Rotor vibration blurs a drone's video. The camera, its servo and their plate weigh about 10 g together, and hang from a fixed tray on four soft mounts. Design the mount.

Datum: the underside of the hanging plate, z up.
- The hanging plate is 1.2 mm thick. The tray begins at z = 6 and is 1.4 mm thick.
- Both have a 4.2 mm hole on the mount's axis.
- A cord passes 7.5 mm from the axis, so keep within 12 mm diameter.

The rotors shake at about 120 Hz in hover. The suspended mass should ride at a third of that or lower. The mounts go in by hand without tools and must stay in when the carton is dropped. Temperatures run from 0 to 35 °C. At four per aircraft, we need 80,000 a year.

Forty hertz with 10 g needs a total stiffness of 0.01 × (2π × 40)² = 630 N/m, or 0.16 N/mm for each mount. A solid plug would be far too stiff, so this is a hollow ball in soft silicone, about 30 Shore A. The stiffness is an estimate to be tested.

The ball is 10 mm across and 3.8 mm high with a 0.55 mm wall, and fills the gap between plate and tray. Short 5.4 mm seats above and below it keep its flanks off both.

A 4.2 mm neck fills each hole. Beyond it a 5.4 mm bead with a tapered end is folded, pulled through and springs open, so no other fastener should be needed. But the bead overlaps the hole's edge by only 0.6 mm, and a shock of 100 times gravity in a dropped carton would pull on each mount with about 2.5 N. Whether it then stays in must be tested by dropping packed cartons.

A 3 mm bore runs right through. It lets the necks fold, and it lets the moulding come off its core. The core is 8.9 mm across inside the ball, so the bore must stretch about threefold, which soft silicone allows.

The part in OpenSCAD (millimetres):

```openscad
/* Damper. A hollow ball of 30 Shore A, whose two necks fold and pop into the cradle (the hanging plate) and the tray; z = 0 is the cradle's underside.
At 0.16 N/mm each, the camera rides at 40 Hz and under, a third of the rotors' 120 Hz. */

$fn = 96;
eps = 0.01;

THIN = 1.2;  // thickness of the hanging plate
TRAY_Z = 77.8;
TRAY_T = 1.4;
CRADLE_Z = 70.4;
DAMPER_NECK = 4.2;
DAMPER_BORE = 3;
DAMPER_SEAT = 5.4;
DAMPER_BALL = 10;
DAMPER_WALL = 0.55;
DAMPER_STEP = 0.5;

// from the cradle's underside
low = THIN;
high = TRAY_Z - TRAY_T - CRADLE_Z;
top = high + TRAY_T;

// The section of a ball of radius r, flattened at heights a and b.
module ball(r, a, b) {
    corner = (b - a) / 2 - 0.1;
    translate([0, (a + b) / 2])
        offset(r = corner)
            square([2 * (r - corner), b - a - 2 * corner], center = true);
}

// The hollow of the ball and of its necks.
module damper_room() {
    inset = DAMPER_STEP + DAMPER_WALL;
    offset(r = -0.3) offset(delta = 0.3) {
        translate([-DAMPER_BORE / 2, -1.4 - eps])
            square([DAMPER_BORE, top + 2.8 + 2 * eps]);
        ball(DAMPER_BALL / 2 - DAMPER_WALL, low + inset, high - inset);
    }
}

module damper_outside() {
    neck = DAMPER_NECK / 2;
    seat = DAMPER_SEAT / 2;
    polygon([
        [0, -1.4], [neck, -1.4], [seat, -0.5], [seat, 0], [neck, 0],
        [neck, low], [seat, low], [seat, high], [neck, high],
        [neck, top], [seat, top], [seat, top + 0.5], [neck, top + 1.4], [0, top + 1.4]
    ]);
    ball(DAMPER_BALL / 2, low + DAMPER_STEP, high - DAMPER_STEP);
}

module damper() {
    rotate_extrude()
        intersection() {
            difference() {
                damper_outside();
                damper_room();
            }
            translate([0, -2])
                square([DAMPER_BALL, top + 4]);
        }
}

damper();
```
